This frame carries the sprung right drive wheel of a floor robot (x outboard and y back from its centre, z up from the floor, mm). It stands on three chassis bosses at z 24, at x/y 133/-66.5, 122/51.5 and 153/30, under a roof at z 70.7; the arm, between x 109.3 and 145.5, swings down 40 degrees on a 4 mm pin at y -47, z 41, with a 70 mm wheel whose axle is at y 6, z 35, and a 24.4 mm motor at y -41, z 59 that sticks out inboard. A 14 N spring hooks on at 142/39/44.5, the arm's 3 mm peg must land at y -7, z 46 beyond x 146 and press a microswitch there (holes 6.5 apart), the lid's fins sweep down to z 62.1 above the outboard side, the wheel pushes up on the frame with 10 N, a leaning child tilts the arm with 3.3 N m, and 200,000 are made yearly.

Pivot, spring and stop all have to keep their places round one wheel, so I make them a single open frame in moulded ABS. It draws upward; side cores form the pivot holes and the switch's bosses. The walls are 2.4 mm thick at the foot and taper to about 1.4 mm at the top, as both faces have draft. 

- The pivot holes are 3.96 mm, so they grip the 4 mm pin. The tilt puts about 83 N on each, or 10 MPa in the outboard wall.
- A notch in the inboard wall follows the motor's swing, down to z 37.3.
- A hollow block in the rear corner carries the spring's post.
- A slot in the outboard wall lets the peg through, and its floor stops the arm. Behind it the wall is cut down to 61, which leaves the lid's fins 1.1 mm. A cut to 62 would leave them only 0.1 mm, which is less than moulded parts vary, so they could scrape on the wall.

- Three ears, 2 mm thick, have paired gussets up to 16 mm high, which carry the wheel's push from the walls to the screws.

The part in CadQuery (millimetres):

```python
"""Right wheel housing. It is drawn with x outboard, then mirrored to the robot's right, where x is negative."""

from math import atan2, cos, degrees, dist, radians, sin, tan
import cadquery as cq

DRAFT = 0.6
SIDES = (1, -1)
FIN_CUT_Z = 61  # the outboard wall's height under the lid's fins, which sweep down to 62.1
SWITCH_HOLE = 3.25
WELL_X = (107.5, 146)
PIVOT, DROP_ANGLE, PEG = (-47, 41), 40, (-19.5, 70.2)  # 33 mm of drop
HOUSING_Y, HOUSING_Z = (-59.5, 44.5), (24, 70.3)  # its walls rise to the top shell, which is the wheel's roof
HOUSING_SCREWS, HOUSING_EAR_ANGLES = [(133, -66.5), (122, 51.5), (153, 30)], (90, -90, 180)  # and the way from each to its wall
SPRING_X, SPRING_POST = 142, (39, 44.5)
DROP_SWITCH = (150.3, -11.9, 38.8)
PILOT = {2: 1.6, 2.2: 1.75, 2.6: 2.05, 2.9: 2.3}
CLEAR = {2.2: 2.4, 2.6: 2.8, 2.9: 3.1}


def polar(r, angle, about=(0, 0)):
    return about[0] + r * cos(radians(angle)), about[1] + r * sin(radians(angle))


def less(p, origin):
    return p[0] - origin[0], p[1] - origin[1]


def swung(p, angle, about):
    u, v = less(p, about)
    return polar(dist(p, about), degrees(atan2(v, u)) + angle, about)


def block(x0, x1, y0, y1, z0, z1, r=0, draft=DRAFT):
    """A rectangle with corners of radius r, extruded from z0 to z1, and narrowing on the way by the draft."""
    sketch = cq.Sketch().rect(x1 - x0, y1 - y0)
    if r:
        sketch = sketch.vertices().fillet(r)
    plane = cq.Workplane("XY", origin=((x0 + x1) / 2, (y0 + y1) / 2, z0))
    return plane.placeSketch(sketch).extrude(z1 - z0, taper=draft)


def well(x0, x1, y0, y1, z0, z1, r=0):
    """A pocket's block, with its size given at the floor z0, and widening up to z1 by the draft."""
    grow = (z1 - z0) * tan(radians(DRAFT))
    return block(x0 - grow, x1 + grow, y0 - grow, y1 + grow, z1, z0, r + grow if r else 0)


def across(x):
    """A plane of (y, z) at x, facing +x."""
    return cq.Workplane("YZ", origin=(x, 0, 0))


def on_arm(p):
    return p[0] + PIVOT[0], p[1] + PIVOT[1]


DROP_SCREW, DROP_PEG = [(DROP_SWITCH[1] + k * SWITCH_HOLE, DROP_SWITCH[2]) for k in SIDES]


def gussets():
    """Two ribs from the edges of a screw's ear to its wall, which lies toward +x."""
    z = HOUSING_Z[0]
    ribs = block(-3, 6, 3, 4.8, z + 1, z + 18).union(block(-3, 6, -4.8, -3, z + 1, z + 18))
    slope = cq.Workplane("XZ").polyline([(-3, z), (6, z), (6, z + 18), (-3, z + 2.5)]).close().extrude(6, both=True)
    return ribs.intersect(slope)


(x0, x1), (y0, y1), (z0, z1) = WELL_X, HOUSING_Y, HOUSING_Z
landing = swung(PEG, -DROP_ANGLE, PIVOT)
post = (SPRING_X, SPRING_POST[0])

housing = block(x0 - 2.4, x1 + 2.4, y0 - 2.4, y1 + 2.4, z0, z1, 5)
ear = block(-4.8, 9, -4.9, 4.9, z0, z0 + 2, 1.5, draft=0).union(gussets())
for screw, angle in zip(HOUSING_SCREWS, HOUSING_EAR_ANGLES):
    housing = housing.union(ear.rotate((0, 0, 0), (0, 0, 1), angle).translate((*screw, 0)))

# The wheel's well, around the spring's corner
spring_corner = block(SPRING_X - 4.4, x1 + 9, SPRING_POST[0] - 4.4, y1 + 9, z0, z1, 3)
housing = housing.cut(well(x0, x1, y0, y1, z0, z1, 2.8).cut(spring_corner))
housing = housing.cut(well(x0, x1, y0, y1, SPRING_POST[1] - 3.2, z1, 2.8))
housing = housing.union(block(x0 - 1, x0 + 1.5, PIVOT[0] - 6, PIVOT[0] + 6, z0, PIVOT[1] + 6))

# The spring's post
housing = housing.union(cq.Workplane("XY", origin=(*post, SPRING_POST[1] - 4)).circle(4.4 / 2).extrude(5.5, taper=1))
housing = housing.cut(block(SPRING_X - 2.2, x1, SPRING_POST[0] - 2.2, y1, z0, SPRING_POST[1] - 6, 1))
housing = housing.cut(
    cq.Workplane("XY", origin=(*post, SPRING_POST[1] - 7)).circle(PILOT[2.2] / 2).extrude(z1 - SPRING_POST[1] + 7)
)

notch = [(-7.8, 35), (-7.3, 4.6), (3, 4.6), (5.5, 1), (8, -3.7), (29.5, -3.7), (30.2, 35)]  # about the pivot: the motor swings here
housing = housing.cut(across(x0 - 5).polyline([on_arm(p) for p in notch]).close().extrude(8))
housing = housing.cut(well(x1 - 1, x1 + 5, landing[0], 32, FIN_CUT_Z, z1))  # under the lid's fins
housing = housing.cut(well(x1 - 1, x1 + 5, PEG[0] - 2, landing[0] + 2.5, landing[1] - 1.55, z1))  # the peg lands here

# The drop switch's screw boss and peg
for centre, d in ((DROP_SCREW, 5.2), (DROP_PEG, 4)):
    housing = housing.union(across(x1 + 1).moveTo(*centre).circle(d / 2).extrude(DROP_SWITCH[0] - x1 - 1, taper=1))
housing = housing.union(across(DROP_SWITCH[0]).moveTo(*DROP_PEG).circle(1.9 / 2).extrude(3))
housing = housing.cut(
    across(DROP_SWITCH[0]).moveTo(*DROP_SCREW).circle(PILOT[2] / 2).extrude(x1 - 1 - DROP_SWITCH[0], taper=DRAFT)
)

housing = housing.cut(across(x0 - 5).moveTo(*PIVOT).circle(3.96 / 2).extrude(x1 - x0 + 10))
housing = housing.cut(
    cq.Workplane("XY", origin=(0, 0, z0)).pushPoints(HOUSING_SCREWS).circle(CLEAR[2.6] / 2).extrude(2)
)

result = housing.mirror("YZ")
```
